- A removable pivot pin for a crane's mast. One carries the boom, another the lift cylinder's foot.
- Seats: two plates 15 mm thick, inner faces 140 mm apart, bored 30 H7 in line.
- Between them sits a bushed eye, 138 mm wide, 30 mm bore, that swings on the pin.
- Worst load: 54.6 kN across the pin, at the hydraulic relief pressure.
- The pin must not turn in the plates. A 5 mm high keeper bar is welded to one outer face, its near side 17 mm from the pin's axis.
- On the far side a 5 mm cap with one M10 screw holds the pin in.
- Greased, outdoors, slow swinging.
- 80 a year, two to a machine.

Bending sets the material. With the load spread over the 138 mm eye, the middle of the pin sees 27.3 kN × 43 mm = 1,174 N·m, or about 445 MPa on 30 mm. S355 would yield, so the pin is 42CrMo4, turned, hardened, ground and chromed against wear and rust.

The shank is 29.94 mm, a sliding fit in the bores. It is 170.6 mm long for a 170 mm grip, so the cap tightens on the pin and leaves 0.6 mm of end play instead of squeezing the plates. The other end has a 42 × 5 mm head with a flat 16.5 mm from the axis; it meets the keeper after 0.5 mm and stops the pin turning. A small relief under the head lets it sit square. The M10 thread is 20 mm deep.

The part in build123d (millimetres):

```python
"""Mast pin."""

import math
from functools import cache
from build123d import *

def tan(a): return math.tan(math.radians(a))


PITCH = {3: 0.5, 4: 0.7, 5: 0.8, 6: 1, 8: 1.25, 10: 1.5, 12: 1.75, 16: 2, 20: 2.5}
MAIN_PIN = 30
HEAD_PIN = 25
PIN_PLAY = 0.06
END_PLAY = 0.6
PIN_HEAD_T = 5
PIN_COLLAR = 12
PIN_RELIEF = 0.5
PIN_FLAT = 1.5
PIN_THREAD = {MAIN_PIN: (10, 20), HEAD_PIN: (10, 20)}  # size, depth
MAST_Y = 70
MAST_T = 15
MAST_OUT = MAST_Y + MAST_T
BOOM_B = 110
CHEEK_T = 10
BOOM_OUT = BOOM_B / 2 + CHEEK_T
INNER_B = 80
NOSE_T = 10
NOSE_OUT = INNER_B / 2 + NOSE_T
LINK_T = 12
LINK_Y = 53
LINK_OUT = LINK_Y + LINK_T
Z = Vector(0, 0, 1)


def outline(*nodes):
    """A face, anticlockwise. (x, y) is a corner, (x, y, r) a rounded corner, (x, y, -r) an arc of radius r about that point."""
    at = [Vector(n[0], n[1]) for n in nodes]
    r = [n[2] if len(n) > 2 else 0 for n in nodes]
    runs = []
    for i in range(len(at)):
        j = (i + 1) % len(at)
        ri, rj, span = max(-r[i], 0), max(-r[j], 0), at[j] - at[i]
        out = span.normalized().rotate(Axis.Z, -90 - math.degrees(math.asin((rj - ri) / span.length)))
        runs.append([at[i] + out * ri, at[j] + out * rj])
    ways, edges = [(b - a).normalized() for a, b in runs], []
    for i in range(len(at)):
        if r[i] > 0:
            back = r[i] * tan(ways[i - 1].get_angle(ways[i]) / 2)
            runs[i - 1][1], runs[i][0] = at[i] - ways[i - 1] * back, at[i] + ways[i] * back
    for i in range(len(at)):
        if r[i]:
            edges.append(Edge.make_tangent_arc(runs[i - 1][1], ways[i - 1], runs[i][0]))
        edges.append(Edge.make_line(*runs[i]))
    return Face(Wire(edges))


def oblong(x0, y0, x1, y1, r=0):
    return outline((x0, y0, r), (x1, y0, r), (x1, y1, r), (x0, y1, r))


def half_section(*points):
    """The half section of a turned piece, as (radius, z)."""
    return Face(Wire.make_polygon([(r, 0, z) for r, z in points]))


def aim(point, way, across=None):
    """A place whose z points along way."""
    return Location(Plane(Vector(point), x_dir=across, z_dir=Vector(way)))


def tap_drill(d, depth):
    """Size and full depth of the drill under a blind thread."""
    return round(d - PITCH[d] + 0.01, 1), depth + 3 * PITCH[d]


def blind_threads(d, depth, *places):
    core, deep = tap_drill(d, depth)
    with Locations(*places):
        add(Solid.revolve(half_section((0, 0), (d / 2, 0), (d / 2, -depth), (core / 2, -depth), (core / 2, -deep), (0, -deep - core / 2 / tan(59))), 360, Axis.Z), mode=Mode.SUBTRACT)


def block(x0, x1, y0, y1, z0, z1, r=0, mode=Mode.ADD):
    """A block with its upright edges rounded."""
    extrude(Pos(0, 0, z0) * oblong(x0, y0, x1, y1, r), z1 - z0, Z, mode=mode)


def pin_profile(d, grip):
    r, head, end = (d - PIN_PLAY) / 2, (d + PIN_COLLAR) / 2, -grip - END_PLAY
    return [(0, PIN_HEAD_T), (head - 1, PIN_HEAD_T), (head, PIN_HEAD_T - 1), (head, 0), (r, 0), (r, end + 1), (r - 1, end), (0, end)]


def headed_pin(d, grip):
    with BuildPart() as p:
        revolve(half_section(*pin_profile(d, grip)), Axis.Z)
        with BuildSketch(Plane.XZ):
            with Locations(((d - PIN_PLAY) / 2 + PIN_RELIEF, -PIN_RELIEF)):
                SlotOverall(4 * PIN_RELIEF, 2 * PIN_RELIEF)
        revolve(axis=Axis.Z, mode=Mode.SUBTRACT)
        block(d / 2 + PIN_FLAT, d, -d, d, 0, PIN_HEAD_T, mode=Mode.SUBTRACT)
        blind_threads(*PIN_THREAD[d], aim((0, 0, -grip - END_PLAY), -Z))
    return p.part


PINS = {"Mast pin": (MAIN_PIN, 2 * MAST_OUT), "Lift pin": (MAIN_PIN, 2 * BOOM_OUT), "Link pin": (HEAD_PIN, 2 * LINK_OUT), "Nose pin": (HEAD_PIN, 2 * NOSE_OUT)}


@cache
def make_mast_pin(): return headed_pin(*PINS["Mast pin"])


result = make_mast_pin()
```
